This part holds a right-angle worm drive that moves a robot's flippers or turns its turret. Origin: the middle of the output wheel; x is its axis, y runs along the worm, z points from worm to wheel.

- Wheel: 56 mm diameter, 20.3 wide. Its hub turns in a 28 mm bush that starts at x = 12; a separate cover with a 56.96 mm spigot carries the other bush. M3 screws hold the cover: two at y = ±27, z = −23, and three through the barrel into its spigot at x = −15.
- Worm axis: z = −40. Two tapered bearings, 35 × 11.75 mm, have their inner faces at y = ±17. An M36 × 1 cap, 9 mm long, sets their play.
- Motor flange at y = −58: four M3 screws on a 35 mm square. Its coupling is 21 mm in diameter.
- At a flipper the drive fits between cheeks 44 mm apart, held by M4 screws at y = 26, −8 and −43.5, z = −56; the cheek at +x has only the first two. At the turret the same three hold the −x flank under a plate, and the first two on the +x flank hold posts.
- Output torque: up to 120 N m, at a 25 mm pitch radius.
- Grease inside. 300 a year.

At 120 N m the worm pushes along its axis with 120 / 0.025 = 4.8 kN. Worm and wheel must also stay true to each other, so one block of 6061 holds both, milled from solid; 300 a year don't repay a casting tool.

Both worm bearings sit in one 34.98 mm bore, machined from the cap's end in one pass, so they line up. Their 35 mm cups go in through the cap's thread, whose core is nominally 34.92 mm: bore it to 35.1, which M36 × 1 still allows. The model shows this thread as a plain 36 mm bore. The inner one rests on a shoulder down to 27 mm: 4.8 kN over 388 mm² is 12 MPa. In the other direction the M36 thread takes the thrust.

The block is 43.9 mm wide and slides between the cheeks. It leaves 4.5 mm of wall beside the bearings. Round the wheel a half-round barrel of 31.5 mm radius leaves 3 mm outside the 57 mm chamber. The chamber opens to one side, so the wheel goes in sideways and the cover's spigot centres in the same bore. The fourth M4 thread on each flank, the third on the +x flank and four in the top are spare.

The model, in FreeCAD:

```python
"""Large housing."""

import FreeCAD as App
import Part
from FreeCAD import Vector
from math import ceil


def grid(us, vs):
    return [(u, v) for u in us for v in vs]


def both(size):
    return -size, size


PITCH = {3: 0.5, 4: 0.7, 5: 0.8, 6: 1, 8: 1.25}
CLEAR = {3: 3.4, 4: 4.5, 5: 5.5, 6: 6.6, 8: 9}
LEAD_IN = 0.5
N7 = 0.02
MODULE, WORM_D, CENTRES = 2.5, 29, 40
SPAN, BARREL, COVER_Y = 17, 31.5, -32
TAPER_W, TAPER_SEAT = 11.75, 35 - N7
BUSH_D = 28
BUSH_X = 12
CAP_D = 36
BOX_X = 21.95
BOX_NOSE = 37
BOX_TAIL_L = 41
COVER_X = 19
COVER_LAP = 2.5
SPIGOT_SCREWS = [(-15, 0)]
SIDE_SCREWS = [(26, -16), (-8, -16), (-43.5, -16), (-43.5, 16)]  # y, and z from the worm
COVER_SCREWS = grid(both(27), (17,))
ADAPTER_SCREWS = grid(both(17.5), both(17.5))
X, Y, Z = Vector(1, 0, 0), Vector(0, 1, 0), Vector(0, 0, 1)
AXES = {"x": X, "y": Y, "z": Z}


def point(axis, level, spot):
    """A spot (u, v) in space: (y, z) across x, (x, z) across y, (x, y) across z."""
    u, v = spot
    return Vector(*{"x": (level, u, v), "y": (u, level, v), "z": (u, v, level)}[axis])


def moved(spots, du=0, dv=0):
    return [(u + du, v + dv) for u, v in spots]


def sink(shape, side, level, spots, *steps):
    """Cuts a hole of (diameter, depth) steps at each spot of a face."""
    inward = AXES[side[1]] * (-1 if side[0] == "+" else 1)
    cutters = []
    for spot in spots:
        mouth = point(side[1], level, spot)
        for (d1, start), (d2, end) in zip(steps, steps[1:]):
            if end == start:
                continue
            base = mouth + inward * start
            if d1 == d2:
                cutters.append(Part.makeCylinder(d1 / 2, end - start, base, inward))
            else:
                cutters.append(Part.makeCone(d1 / 2, d2 / 2, end - start, base, inward))
    return shape.cut(cutters)


def countersunk(shape, side, level, spots, m, depth):
    mouth = 2.24 * m + 0.04
    # the 90 degree cone starts 0.5 above the face
    return sink(shape, side, level, spots, (mouth + 1, -0.5), (CLEAR[m], (mouth - CLEAR[m]) / 2), (CLEAR[m], depth))


def tapped(shape, side, level, spots, m, reach):
    """Blind threads for screws that reach so far in, with the tap drill's hole below them."""
    core, thread = round(m - PITCH[m] + 0.01, 1), ceil(2 * (reach + 1.5 * PITCH[m]) - 0.2) / 2
    depth = thread + 2 * PITCH[m]
    return sink(shape, side, level, spots, (m, 0), (m, thread), (core, thread), (core, depth), (0, depth + 0.3 * core))


def barrel_faces(r):
    """Front, top and back of the barrel, where screws hold the cover's spigot"""
    return ("+y", r), ("+z", r), ("-y", -r)


def barrel(r, foot):
    """The round-topped part of the housing, which stands above the block round the wheel."""
    sides = Part.makePolygon([Vector(-BOX_X, y, z) for y, z in ((-r, 0), (-r, foot - 1), (r, foot - 1), (r, 0))])
    arc = Part.Arc(Vector(-BOX_X, r, 0), Vector(-BOX_X, 0, r), Vector(-BOX_X, -r, 0))
    return Part.Face(Part.Wire(sides.Edges + [arc.toShape()])).extrude(X * (2 * BOX_X))


wheel_d = 2 * (CENTRES + MODULE) - WORM_D
worm, inner_end, tail, room = (0, -CENTRES), -SPAN - TAPER_W, -SPAN - BOX_TAIL_L, wheel_d + 1
under, top, skirt = -CENTRES - BOX_X, -CENTRES + BOX_X, -room / 2 - COVER_LAP
cap_thread = BOX_NOSE - SPAN - TAPER_W + 1.75
top_screws = grid(both(11), (COVER_Y - 5, -50))

block = Part.makeBox(2 * BOX_X, BOX_NOSE - tail, top - under, Vector(-BOX_X, tail, under))
tail_edges = [e for e in block.Edges if abs(e.CenterOfMass.y - tail) < 0.01 and abs(e.CenterOfMass.x) < 0.01]
block = block.makeFillet(1, tail_edges)
housing = block.fuse(barrel(BARREL, top)).removeSplitter()

# Seat of the cover
seat = Part.makeBox(BOX_X - COVER_X + 1, 40 - COVER_Y, 40 - skirt, Vector(-BOX_X - 1, COVER_Y, skirt))
corner = [e for e in seat.Edges if abs(e.CenterOfMass.y - COVER_Y) < 0.01 and abs(e.CenterOfMass.z - skirt) < 0.01]
housing = housing.cut(seat.makeFillet(5, corner))

housing = sink(housing, "-x", -COVER_X, [(0, 0)], (room + 1, 0), (room, LEAD_IN), (room, COVER_X + BUSH_X),
               (BUSH_D, COVER_X + BUSH_X), (BUSH_D, COVER_X + BOX_X))
housing = sink(housing, "+y", BOX_NOSE, [worm], (CAP_D, 0), (CAP_D, cap_thread), (TAPER_SEAT, cap_thread),  # then the seats of two 30202 bearings
               (TAPER_SEAT, BOX_NOSE - inner_end), (27, BOX_NOSE - inner_end), (27, BOX_NOSE - tail))
for side, level in (("+x", BOX_X), ("-x", -BOX_X)):
    housing = tapped(housing, side, level, moved(SIDE_SCREWS, *worm), 4, 7)
for side, level in barrel_faces(BARREL):
    housing = countersunk(housing, side, level, SPIGOT_SCREWS, 3, 4)
housing = tapped(housing, "+z", top, top_screws, 4, 5)
housing = tapped(housing, "-x", -COVER_X, moved(COVER_SCREWS, *worm), 3, 5)
housing = tapped(housing, "-y", tail, moved(ADAPTER_SCREWS, *worm), 3, 5)

result = housing
Part.show(result)
```
